Covers the radiator of a 5.8 GHz antenna on a small drone. Heights are along the antenna, from the rim of the cup that it closes.
- The cup is polycarbonate, 13.7 mm across. A lip inside its rim, 11.2 mm across at the foot and 11.0 at the top, stands 1.2 mm up.
- The radiator, a disc 11 mm across and 0.8 mm thick, lies on that lip.
- Radio waves must pass with little loss.
- Wet grass or a hand against the tip would detune the radiator, so the tip should hold them at least 8 mm off it.
- It is struck in most crashes and is never opened again.
- Walls under 0.7 mm do not fill in the maker's moulds.
- 20,000 a year.

Metal is out, since the waves must pass. Polycarbonate takes blows well and welds to a cup of the same plastic, so the cap is moulded in it and welded on for good.

At the rim it is 13.7 mm across, flush with the cup, with an 11.3 mm bore that slips over the lip. The bore still clears the 11 mm radiator higher up, although it narrows toward the tip for draft.

The cap is 12.1 mm high with a 1.2 mm roof. The radiator's top lies at 2.0 mm, so 8.9 mm of air remain above it, and the outside of the tip is about 10 mm away.

The tip is slightly domed, and its edge is rounded to 1 mm. Four shallow flutes, 1.6 mm wide and 0.45 mm deep, run out at the tip; they leave about 0.75 mm of the 1.2 mm wall, which still fills.

The part in OpenSCAD (millimetres):

```openscad
// Antenna cap.

$fn = 96;

CAP_D = 13.7;
CAP_TIP_D = 12.9;
CAP_H = 12.1;
CAP_DOME = 0.4;
CAP_EDGE = 1;
CAP_WALL = 1.2;
FLUTE_W = 1.6;
FLUTE_DEPTH = 0.45;
FLUTE_FROM = 2.8;

CAP_BORE = CAP_D - 2 * CAP_WALL;

tip = CAP_TIP_D / 2;
shoulder = CAP_H - CAP_DOME;

// Dome, and the rounded edge tangent to it and to the tapered side
dome_r = (tip^2 + CAP_DOME^2) / (2 * CAP_DOME);
dome_z = CAP_H - dome_r;
lean = atan((CAP_D / 2 - tip) / (shoulder - 0.15));
dome_end = asin((tip * cos(lean) + (shoulder - dome_z) * sin(lean) - CAP_EDGE)
                / (dome_r - CAP_EDGE)) - lean;
edge_x = (dome_r - CAP_EDGE) * sin(dome_end);
edge_z = dome_z + (dome_r - CAP_EDGE) * cos(dome_end);

// Four flutes, each a rounded groove that runs out at the tip
slope = atan((CAP_D / 2 - tip) / shoulder);
radius = (FLUTE_W^2 / 4 + FLUTE_DEPTH^2) / (2 * FLUTE_DEPTH);
start = [CAP_D / 2 - FLUTE_FROM * tan(slope) + radius - FLUTE_DEPTH, 0, FLUTE_FROM];

module half() {
    dome_steps = 16;
    edge_steps = 24;
    polygon(concat(
        [for (i = [0 : dome_steps - 1])
            let (a = dome_end * i / dome_steps)
            [dome_r * sin(a), dome_z + dome_r * cos(a)]],
        [for (i = [0 : edge_steps])
            let (a = 90 - dome_end + (lean - 90 + dome_end) * i / edge_steps)
            [edge_x + CAP_EDGE * cos(a), edge_z + CAP_EDGE * sin(a)]],
        [
            [CAP_D / 2, 0.15],
            [CAP_D / 2 - 0.15, 0],
            [CAP_BORE / 2, 0],
            [tip - CAP_WALL, shoulder - CAP_WALL - 0.4],
            [tip - CAP_WALL - 0.5, shoulder - CAP_WALL + 0.1],
            [0, CAP_H - CAP_WALL]
        ]
    ));
}

module flute() {
    translate(start)
        rotate([0, -slope, 0]) {
            cylinder(r = radius, h = CAP_H);
            sphere(r = radius);
        }
}

difference() {
    rotate_extrude() half();
    for (a = [0 : 90 : 270])
        rotate([0, 0, a]) flute();
}
```
